- Wanted: a gear wheel for a servo's reduction, 1,500 a year. It is driven by one pinion and turns another, on which it sits.
- Datum: the free end of the pinion it sits on, z towards that pinion's working teeth.
- Carried on: 11 teeth, module 0.5, shift +0.4, 20 degrees, thinned by 0.01 mm for backlash, turned down to 6.2 mm across from z 0 to 2.2 and left soft there; full teeth beyond. They must turn as one.
- Driven by: 9 teeth, module 0.4, shift +0.5, 20 degrees, at 9 mm centres, z 0 to 2.5; ratio 4:1.
- Nearby: a 6.7 mm shaft 11 mm from the axis, a gear face at z 2.4, a ceiling at z -0.4.
- Load: about 1 N m at stall, at up to 333 rpm; shocks from the linkage.
- Greased, up to about 90 °C.

Four times nine teeth makes 36, with a pitch radius of 7.2 mm. The pinion's shift is answered with -0.5, which also holds the tips at 7.4 mm. The shaft next door is then 11 - 7.4 - 3.35 = 0.25 mm away.

Stall puts 1 / 0.0072 = 139 N on the teeth. Over a 2.2 mm face that is 158 MPa as force over face and module, before the tooth's form factor, so the wheel is 16MnCr5: turned, broached, hobbed, case-hardened and ground flat. The face ends at the pinion's shoulder, 0.2 mm short of the next gear.

The hole has the pinion's own tooth form with 0.02 mm of interference, so torque passes through teeth and not friction. It is countersunk at 120 degrees where the pinion enters. The hard edge then forms the soft stub and doesn't shave it. The other face is dished, 11 mm across and 0.4 mm deep.

CAD program (build123d, mm):

```python
"""Third wheel."""

import math
from typing import NamedTuple
from build123d import *

EDGE = 0.1


class Gear(NamedTuple):
    module: float
    teeth: int
    shift: float
    thinning: float = 0.02  # its half of the mesh's backlash

    @property
    def pitch_r(self):
        return self.module * self.teeth / 2

    @property
    def tip_r(self):
        return self.pitch_r + self.module * (1 + self.shift - TOPPING * max(self.shift, 0))

    @property
    def root_r(self):
        return self.pitch_r - self.module * (1.25 - self.shift)

    @property
    def form_r(self):
        """Where the involute ends and the rounded root begins."""
        return max(self.pitch_r * math.cos(math.radians(PRESSURE_ANGLE)), self.root_r + 0.4 * self.module)

    @property
    def stub_r(self):
        """A pinion's end is turned down to this where it is pressed into its wheel."""
        return round(self.pitch_r + 0.8 * self.module, 1)


PRESSURE_ANGLE, TOPPING = 20, 0.2  # a pinion's tips are cut back by this share of its shift
THIRD_WHEEL = Gear(0.4, 36, -0.5)
THIRD_PINION = Gear(0.5, 11, 0.4, 0.01)
PRESS = 0.02
THIRD_FACE = 2.2
DISH_D, DISH_DEPTH = 11, 0.4  # the third wheel is dished
HUB_ANGLE = 120  # a wheel's toothed hole is countersunk, so that it forms its pinion's stub and doesn't shave it
UP = (Align.CENTER, Align.CENTER, Align.MIN)
DOWN = (Align.CENTER, Align.CENTER, Align.MAX)


def polar(r, angle):
    return Vector(r * math.cos(angle), r * math.sin(angle))


def half_tooth(gear, r, thinning):
    """Half the angle that an involute tooth takes up at this radius."""
    alpha = math.radians(PRESSURE_ANGLE)
    beta = math.acos(min(1, gear.pitch_r * math.cos(alpha) / r))
    at_pitch = (math.pi / 2 + 2 * gear.shift * math.tan(alpha) - thinning / gear.module) / gear.teeth
    return at_pitch + (math.tan(alpha) - alpha) - (math.tan(beta) - beta)


def teeth(gear, tip_r=None, root_r=None, tight=0):
    """A spur gear's outline, one tooth on +x."""
    thinning = gear.thinning + tight
    radii = [gear.form_r + ((tip_r or gear.tip_r) - gear.form_r) * t for t in (0, 0.5, 1)]
    pitch, edges = 2 * math.pi / gear.teeth, []
    flank = lambda k, side: [polar(r, k * pitch + side * half_tooth(gear, r, thinning)) for r in radii]
    for k in range(gear.teeth):
        rising, falling = flank(k, -1), flank(k, 1)[::-1]
        edges += [Edge.make_three_point_arc(*rising),
                  Edge.make_three_point_arc(rising[-1], polar(radii[-1], k * pitch), falling[0]),
                  Edge.make_three_point_arc(*falling),
                  Edge.make_three_point_arc(falling[-1], polar(root_r or gear.root_r, (k + 0.5) * pitch), flank(k + 1, -1)[0])]
    return Face(Wire(edges))


def toothed_hole(pinion):
    """The hole in a wheel that grips its pinion's turned-down teeth."""
    return teeth(pinion, pinion.stub_r - PRESS / 2, pinion.form_r, PRESS)


def hub_mouth(pinion):
    """Radius and depth of the countersink's cone."""
    radius = pinion.stub_r + EDGE / 2
    return radius, radius / math.tan(math.radians(HUB_ANGLE / 2))


def hub_hole(pinion, length):
    """The toothed hole, countersunk at the top, where the pinion enters."""
    radius, depth = hub_mouth(pinion)
    with BuildPart(mode=Mode.PRIVATE) as hole:
        extrude(toothed_hole(pinion), length)
        with Locations((0, 0, length)):
            Cone(0, radius, depth, align=DOWN)
    return hole.part


with BuildPart() as wheel:
    extrude(teeth(THIRD_WHEEL), THIRD_FACE)
    Cylinder(DISH_D / 2, DISH_DEPTH, align=UP, mode=Mode.SUBTRACT)
    add(hub_hole(THIRD_PINION, THIRD_FACE), mode=Mode.SUBTRACT)

result = wheel.part
```
